A small steel target slides in a track under a gripper's jaw and trips a switch. The part wanted here moves that target and holds its setting. Its axis lies 2.6 mm above the jaw's underside; distances run inward from the jaw's outer end.
- Target: M2.5 thread, used from 0 to 14 mm.
- Jaw: a 2 mm bridge from 14 to 16 mm with a notch 1.6 mm wide, open below. Behind it a cross slot, 1.3 mm wide, has room for a 5.1 mm round. The part is laid in from below and must not move along.
- Lock: an M2 set screw, parallel and 2.3 mm to one side, presses inward through the bridge.
- Turned with a key from the outer end, and never standing out of it.
- A flush inductive switch, 1.5 mm range on steel, passes 3.1 mm below the axis, its face never further in than 13.5 mm, and mustn't see it.
- 1,500 a year.

The switch decides the material. The thread's underside passes 3.1 − 1.25 = 1.9 mm from its face, too near for comfort in steel. A switch reaches less than half as far on brass, roughly 0.6 mm, so it sees only the target. The collar hangs to within 3.1 − 2.5 = 0.6 mm of the face's level, but it lies behind the bridge, 16 − 13.5 = 2.5 mm past the face's reach. C360 also turns and threads cleanly.

From the outer end there are 13.6 mm of M2.5 thread, a 1.5 mm neck 2.3 mm long for the bridge's notch, and a collar 5 mm across and 1.2 mm thick. In the 1.3 mm slot the collar has 0.1 mm of play, which with the thread's own slack is all the target can wander before it is locked. The collar is wide enough for the set screw, 2.3 mm aside, to press on its face.

The whole length is 17.1 mm, so the end stays just inside the jaw. It has a 1.3 mm hexagon socket. The wall round the socket is thin, so it is for adjusting only; the set screw does the holding.

The part in build123d (millimetres):

```python
"""Adjusting spindle. z = 0 at the socket's end, 0.2 mm inside the jaw's outer end; inward is -z."""

from math import radians, tan
from build123d import *

DRILL_POINT = 140
EDGE = 0.3
REAM_ROOM = 0.7  # drilled hole under the hexagon socket
SPINDLE = 2.5
SPINDLE_THREAD = 13.6
NECK_D, NECK_L, COLLAR_D, COLLAR_L = 1.5, 2.3, 5, 1.2
SPINDLE_KEY, SPINDLE_SOCKET = 1.3, 1.5
DOWN = (Align.CENTER, Align.CENTER, Align.MAX)


def point_length(d):
    return d / 2 / tan(radians(DRILL_POINT / 2))


def bored(d, depth):
    Cylinder(d / 2, depth, align=DOWN, mode=Mode.SUBTRACT)


def drilled(d, depth):
    bored(d, depth)
    with Locations((0, 0, -depth)):
        Cone(0, d / 2, point_length(d), align=DOWN, mode=Mode.SUBTRACT)


def hexagon(across_flats):
    with BuildSketch() as socket:
        RegularPolygon(across_flats / 2, 6, major_radius=False)
    return socket.sketch


with BuildPart() as spindle:
    Cylinder(SPINDLE / 2, SPINDLE_THREAD, align=DOWN)
    chamfer(spindle.edges().sort_by(Axis.Z)[-1], EDGE)
    Cylinder(NECK_D / 2, SPINDLE_THREAD + NECK_L, align=DOWN)
    with Locations((0, 0, -SPINDLE_THREAD - NECK_L)):
        Cylinder(COLLAR_D / 2, COLLAR_L, align=DOWN)
    drilled(SPINDLE_KEY, SPINDLE_SOCKET + REAM_ROOM)
    extrude(hexagon(SPINDLE_KEY), amount=-SPINDLE_SOCKET, mode=Mode.SUBTRACT)

result = spindle.part
```
